A vane pump's rotor is driven by a shaft spline of 28 teeth (module 1, 20 degrees, shift 0.5, 30 mm over the tips) and turns at 1,000 to 1,500 rpm in hydraulic oil, with up to 320 N m. It runs between two plates inside a ring 45 mm wide, whose bore swings between radii of 40.5 and 45 mm twice a turn, and guides twelve vanes 14.5 mm high and 2.47 mm thick, each over an 8.6 mm high piston that stands on the slot's root. Each vane's foot must see the pressure of the pocket behind it, while oil at 172 bar from grooves in both plates, at 33.5 mm radius, must reach the top of each piston; two opposite delivery zones squeeze the rotor oval twice a turn, some of the 2,000 pumps a year run the other way, and the same rotor must serve them.

The vanes need hard slots, and the alternating squeeze needs a tough core. Case-hardening steel 20MnCr5 gives both: turned, broached, slotted and drilled, then hardened and ground.

The rim is 80 mm across, 0.5 mm inside the ring's smallest radius. The width of 44.95 mm leaves 0.05 mm of side play. Slots are 2.5 mm wide, and a vane at full stroke still has 9.5 mm in its slot.

Each slot ends in a 4 mm round root, about 8 mm from the spline. The spline's roots are fully round too, against fatigue. If all teeth bear, flank pressure is 320,000 / (14.4 x 28 x 1.25 x 43) = 15 MPa.

Four 3 mm drillings join each slot's root to the rim, 22 degrees behind the slot. They meet the rim at a slant, so each starts on a spot face. A 4 mm hole along each slot at 33.5 mm radius feeds the piston. The drillings are spread evenly over the width, so the rotor can be turned over for the other direction.

The part in CadQuery (millimetres):

```python
"""Front rotor."""

from math import acos, cos, degrees, pi, radians, sin, tan
import cadquery as cq


class FRONT:
    hand, width, minor = 1, 45, 40.5  # cam ring
    teeth, slot, root_r, feed_r, hole, balance, side_play = 28, 2.5, 25.5, 33.5, 4, 3, 0.05  # rotor


VANES = 12
ROTOR_GAP = 0.5
BALANCE_HOLES = 4
BALANCE_ANGLE = 22
SPOT_RIM, SPOT_DEPTH = 0.5, 1.5  # spot faces, on which those drillings start square
LEAD_H = 0.9
MODULE, FLANK_ANGLE, SHIFT, BACKLASH = 1, 20, 0.5, 0.08  # involute splines on the ISO 53 basic rack, tips ground short, side fit
HUB_TEETH = (SHIFT - 0.75, SHIFT + 0.6)  # inner and outer end of the flanks, in modules from the pitch circle
HUB_LEAD = 0.5  # a rotor's lead-ins start so far outside its flanks, beyond the round roots


def polar(r, angle):
    return r * cos(radians(angle)), r * sin(radians(angle))


def spline_radii(teeth, form):
    return [MODULE * (teeth / 2 + height) for height in form]


def spline_flanks(teeth, play):
    """The involute flanks, in order round the spline; a hub's stand off by its play."""
    pitch, tooth = MODULE * teeth / 2, MODULE * (pi / 2 + 2 * SHIFT * tan(radians(FLANK_ANGLE)))
    root, tip = spline_radii(teeth, HUB_TEETH)

    def involute(r):
        angle = acos(min(pitch * cos(radians(FLANK_ANGLE)) / r, 1))
        return tan(angle) - angle
    radii = root, (root + tip) / 2, tip
    halves = [(r, degrees((tooth + play) / (2 * pitch) + involute(pitch) - involute(r))) for r in radii]
    return [[polar(r, 360 * i / teeth + side * half) for r, half in halves[::-side]] for i in range(teeth) for side in (-1, 1)]


def spline_section(teeth, play):
    """A hub's roots are fully round, since the oil bends the rotor oval twice a turn."""
    flanks = spline_flanks(teeth, play)
    section = cq.Workplane("XY").moveTo(*flanks[0][0])
    for i, (flank, following) in enumerate(zip(flanks, flanks[1:] + flanks[:1])):
        section = section.threePointArc(flank[1], flank[2])
        if i % 2 == 0:
            section = section.tangentArcPoint(following[0], relative=False)
        else:
            section = section.lineTo(*following[0])
    return section.close()


def balance_holes(c):
    """Mouth and end of each drilling from the pocket behind a vane to the root of its slot."""
    levels = [c.width * (i + 0.5) / BALANCE_HOLES for i in range(BALANCE_HOLES)]
    return [(cq.Vector(*polar(c.minor - ROTOR_GAP, -c.hand * BALANCE_ANGLE), z), cq.Vector(c.root_r, 0, z)) for z in levels]


c = FRONT

width, (minor, major) = c.width - c.side_play, spline_radii(c.teeth, HUB_TEETH)

slot = (
    cq.Workplane("XY")
    .moveTo((c.root_r + c.minor) / 2, 0)
    .rect(c.minor - c.root_r, c.slot)
    .extrude(width)
    .pushPoints([(c.root_r, 0), (c.feed_r, 0)])
    .circle(c.hole / 2)
    .extrude(width)
)
for mouth, end in balance_holes(c):
    plane = cq.Plane(origin=mouth, xDir=(0, 0, 1), normal=end - mouth)
    drilling = cq.Workplane(plane).circle(c.balance / 2).extrude((end - mouth).Length)
    spot = cq.Workplane(plane).circle(c.balance / 2 + SPOT_RIM).extrude(SPOT_DEPTH, both=True)
    slot = slot.union(drilling).union(spot)

wheel = (
    cq.Workplane("XY")
    .circle(c.minor - ROTOR_GAP)
    .extrude(width)
    .cut(spline_section(c.teeth, BACKLASH).extrude(width))
)
for z, direction in ((0, 1), (width, -1)):  # lead-ins for the shaft
    lead = cq.Solid.makeCone(major + HUB_LEAD, minor - 0.2, LEAD_H, cq.Vector(0, 0, z), cq.Vector(0, 0, direction))
    wheel = wheel.cut(cq.Workplane(obj=lead))
for i in range(VANES):
    wheel = wheel.cut(slot.rotate((0, 0, 0), (0, 0, 1), 360 * i / VANES))

result = wheel
```
